This box carries the parcel hook under a delivery drone. Datum: hook centre; x left, y aft, z up.

- Above: a flat floor at z = 20.5, with 3.4 mm holes at x = ±38.5, y = -15.5 and 55.5.
- Hook: 6 thick, hub radius 6.5, sweeps radius 19.5 about y. Its 8 mm shaft has a 14 mm collar for the servo at y = 12.3 to 17.1.
- Two bushes, 10 × 4.5 with 15 × 1 flanges facing each other; flange backs at y = -19.5 and 7.5.
- Servo in line behind: case 40.4 × 20, x = -30.3 to 10.1, ending at y = 55.7; ears' front face at y = 26.5, holes 49.5 × 10 apart. Its 3 mm lead leaves left, under the floor.
- Load: a link 5 thick, or a ring 38 outside and 4 thick, enters from below in the y-z plane. It must hang under the shaft and fall free.

The load is 180 N: 125 N on the rear bush, 55 N on the front. Stay above z = -30. Outdoors, 200 a year.

Two bearings, a servo mount and a link guide must share one axis. Powder-printed PA12 makes them in one piece, without tooling for 200 a year.

The box is 90 × 84 × 44 mm with 2.5 mm walls, open at the top, where the floor closes it. The rear bush sits in a 4.5 mm wall: 125 / (10 × 4.5) = 2.8 MPa. A ring outside thickens the front seat to 5.5 mm.

The servo drops in from above against a 7 mm wall. Four 7 mm holes in the back let a driver reach its screws. A notch lets the lead out.

The link enters a 39 × 8 slot with a 1.5 mm lead-in. Guides 0.5 mm from each side of the hook keep it under the shaft, and strip it off as the hook opens.

Four 4 mm bores take M3 inserts. The front pair carries most: 180 × 55.5 / 71 / 2 = 70 N each.

The model, in build123d:

```python
"""Release housing. The axes point as in the brief, but the hook's centre is at (0, 14, 232.5)."""

import math
from build123d import *

CAGE_Z = 253
RELEASE_W, RELEASE_Y, RELEASE_Z, RELEASE_WALL, RELEASE_R = 90, (-8, 76), 209, 2.5, 5
HOOK_Z = 232.5
HOOK_Y = 14
HOOK_T = 6
HOOK_HUB = 6.5
HOOK_SPAN = 27
LINK_SLOT, LINK_LEAD_IN, LINK_RIB, HOOK_SIDE_PLAY = (39, 8), 1.5, (2.5, 13), 0.5  # for quick links to 5 thick and rings to 30 x 4
LINK_ROOF = 1.5  # the front guide's roof ends where it is this thick
RELEASE_RING = (22, 3)
RELEASE_BUSH_D = 10.2
SERVO_Y = 43
SERVO_NOTCH_Y = 58
RELEASE_SCREWS = [(x, y) for x in (-38.5, 38.5) for y in (-1.5, 69.5)]
UP = (Align.CENTER, Align.CENTER, Align.MIN)
DOWN = (Align.CENTER, Align.CENTER, Align.MAX)


def drilled(d, depth):
    Cylinder(d / 2, depth, align=DOWN, mode=Mode.SUBTRACT)


def slab(x, y, z, mode=Mode.ADD):
    add(Solid.make_box(x[1] - x[0], y[1] - y[0], z[1] - z[0], Plane((x[0], y[0], z[0]))), mode=mode)


SERVO_CASE = (40.4, 20)
SERVO_AXIS = 10.1
SERVO_EARS = (54.5, 2.5)
SERVO_HOLES = (49.5, 10)
SERVO_MID = SERVO_AXIS - SERVO_CASE[0] / 2
SERVO_SCREWS = [(SERVO_MID + i * SERVO_HOLES[0] / 2, j * SERVO_HOLES[1] / 2) for i in (-1, 1) for j in (-1, 1)]
SERVO = Pos(0, SERVO_Y, HOOK_Z) * Rot(90, 0, 0)
BUSH_FACES = (RELEASE_Y[0] + RELEASE_WALL, RELEASE_Y[0] + RELEASE_WALL + HOOK_SPAN)  # the flanges of the two bushes face each other

front, back = RELEASE_Y
with BuildPart() as housing:
    with BuildSketch(Plane.XY.offset(RELEASE_Z)):
        with Locations((0, (front + back) / 2)):
            RectangleRounded(RELEASE_W, back - front, RELEASE_R)
    extrude(amount=CAGE_Z - RELEASE_Z)
    chamfer(housing.edges().group_by(Axis.Z)[0], 2)
    with BuildSketch(Plane.XY.offset(RELEASE_Z + RELEASE_WALL)):
        with Locations((0, (front + back) / 2)):
            RectangleRounded(RELEASE_W - 2 * RELEASE_WALL, back - front - 2 * RELEASE_WALL, RELEASE_R - RELEASE_WALL)
        with Locations(*RELEASE_SCREWS):
            RectangleRounded(10, 10, 3, mode=Mode.SUBTRACT)
    extrude(amount=CAGE_Z, mode=Mode.SUBTRACT)
    inside = (RELEASE_WALL / 2 - RELEASE_W / 2, RELEASE_W / 2 - RELEASE_WALL / 2)
    slab(inside, (BUSH_FACES[1], BUSH_FACES[1] + 4.5), (RELEASE_Z + 1, CAGE_Z))  # rear bearing wall
    slab(inside, (SERVO_Y - SERVO_EARS[1] - 7, SERVO_Y - SERVO_EARS[1]), (RELEASE_Z + 1, CAGE_Z))  # servo wall
    slab((SERVO_MID - SERVO_CASE[0] / 2 - 0.3, SERVO_AXIS + 0.3), (BUSH_FACES[1] + 5, SERVO_Y), (HOOK_Z - SERVO_CASE[1] / 2 - 0.3, CAGE_Z), Mode.SUBTRACT)
    with Locations(Pos(0, front, HOOK_Z) * Rot(90, 0, 0)):
        Cone(RELEASE_RING[0] / 2, RELEASE_RING[0] / 2 - 1, RELEASE_RING[1], align=UP)
        with Locations((0, 0, RELEASE_RING[1])):
            drilled(RELEASE_BUSH_D, 38)
    with Locations(*[SERVO * Pos(x, y, SERVO_EARS[1]) * Rot(180, 0, 0) for x, y in SERVO_SCREWS]):
        drilled(2.3, 7)
    with Locations(*[Pos(x, back, HOOK_Z + y) * Rot(-90, 0, 0) for x, y in SERVO_SCREWS]):
        drilled(7, 13)  # for the driver
    with Locations(*[(x, y, CAGE_Z) for x, y in RELEASE_SCREWS]):
        drilled(4, 8)
    slab((RELEASE_W / 2 - RELEASE_WALL, RELEASE_W / 2), (SERVO_NOTCH_Y - 2.5, SERVO_NOTCH_Y + 2.5), (CAGE_Z - 5, CAGE_Z), Mode.SUBTRACT)  # for the servo's lead
    for y in ((BUSH_FACES[0], HOOK_Y - HOOK_T / 2 - HOOK_SIDE_PLAY), (HOOK_Y + HOOK_T / 2 + HOOK_SIDE_PLAY, BUSH_FACES[1])):
        half = LINK_SLOT[1] / 2 + LINK_RIB[0]  # guides that lead the link under the shaft, and strip it off as the hook opens
        slab((-half, half), y, (RELEASE_Z + RELEASE_WALL, RELEASE_Z + RELEASE_WALL + LINK_RIB[1]))
    with BuildSketch(Plane.XY.offset(RELEASE_Z)):  # the load's link comes in here
        with Locations((0, HOOK_Y)):
            Rectangle(LINK_SLOT[1] + 2 * LINK_LEAD_IN, LINK_SLOT[0] + 2 * LINK_LEAD_IN)
    extrude(amount=LINK_LEAD_IN, taper=45, mode=Mode.SUBTRACT)
    radius, guide_top = LINK_SLOT[0] / 2, RELEASE_Z + RELEASE_WALL + LINK_RIB[1]
    centre = HOOK_Z - HOOK_HUB - radius
    with BuildSketch(Plane.YZ):
        with Locations((HOOK_Y, centre)):
            Circle(radius)
            Rectangle(math.sqrt(radius**2 - (guide_top - LINK_ROOF - centre) ** 2), radius, align=(Align.MAX, Align.MIN))
    extrude(amount=LINK_SLOT[1] / 2, both=True, mode=Mode.SUBTRACT)

result = housing.part
```
